Please design the foot for a bathroom scale that stands on wet tiles. Five go on each scale, so we need 250,000 a year. It fixes into an 8 mm hole in a painted steel floor 1.2 mm thick, whose underside must stand 4 mm above the tiles. Above the sheet there is about 20 mm of free height. It has to go in by hand from below, without tools or glue, and stay in when the scale is dragged or lifted. Someone balancing over one corner can put 1,500 N on a single foot for a moment; in an even stance it carries about 370 N. It must not mark or slip.

Rubber grips wet tile and lets a foot be its own fastener. The pad is 22 mm across and 4 mm thick. Its flat sole has about 270 mm², so an even stance gives 370 / 270 = 1.4 MPa, and the rare 1,500 N gives 5.6 MPa. The pad will squash visibly then; its recovery should be tested.

The stem is 8 mm thick to fill the hole and 1.2 mm long under the barb, to match the sheet. The barb stands 0.7 mm proud all round, and a cone above it leads it into the hole. A 4 mm bore runs right through, so the stem can fold inwards as the barb passes. Compression moulding suits this shape, since the barb is soft and shallow enough to strip out of the cavity.

The part in FreeCAD (millimetres):

```python
"""Foot. Its hollow stem snaps through the base."""

import FreeCAD as App
import Part
from FreeCAD import Vector

SHELL = 1.2
FOOT_D = 22
FOOT_H = 4
FOOT_BORE = 4
FOOT_HOLE = 8
FOOT_BARB = 0.7

r, bore, tip = FOOT_HOLE / 2, FOOT_BORE / 2, SHELL + 3

# outline (r, z)
corners = [
    (bore + 0.2, -FOOT_H),
    (FOOT_D / 2 - 0.5, -FOOT_H),
    (FOOT_D / 2, 0),
    (r, 0),
    (r, SHELL),
    (r + FOOT_BARB, SHELL),
    (r + FOOT_BARB, SHELL + 0.6),
    (r - 1, tip),
    (bore, tip),
]


def rim(solid, corner):
    """The circular edge swept by a corner of the outline."""
    start = Vector(corner[0], 0, corner[1])
    return [
        e for e in solid.Edges
        if all(v.Point.distanceToPoint(start) < 1e-4 for v in e.Vertexes)
    ]


outline = Part.makePolygon([Vector(x, 0, z) for x, z in corners + corners[:1]])

result = Part.Face(outline).revolve(Vector(0, 0, 0), Vector(0, 0, 1), 360)
result = result.makeFillet(0.5, rim(result, corners[0]))
result = result.makeFillet(1, rim(result, corners[1]))

Part.show(result)
```
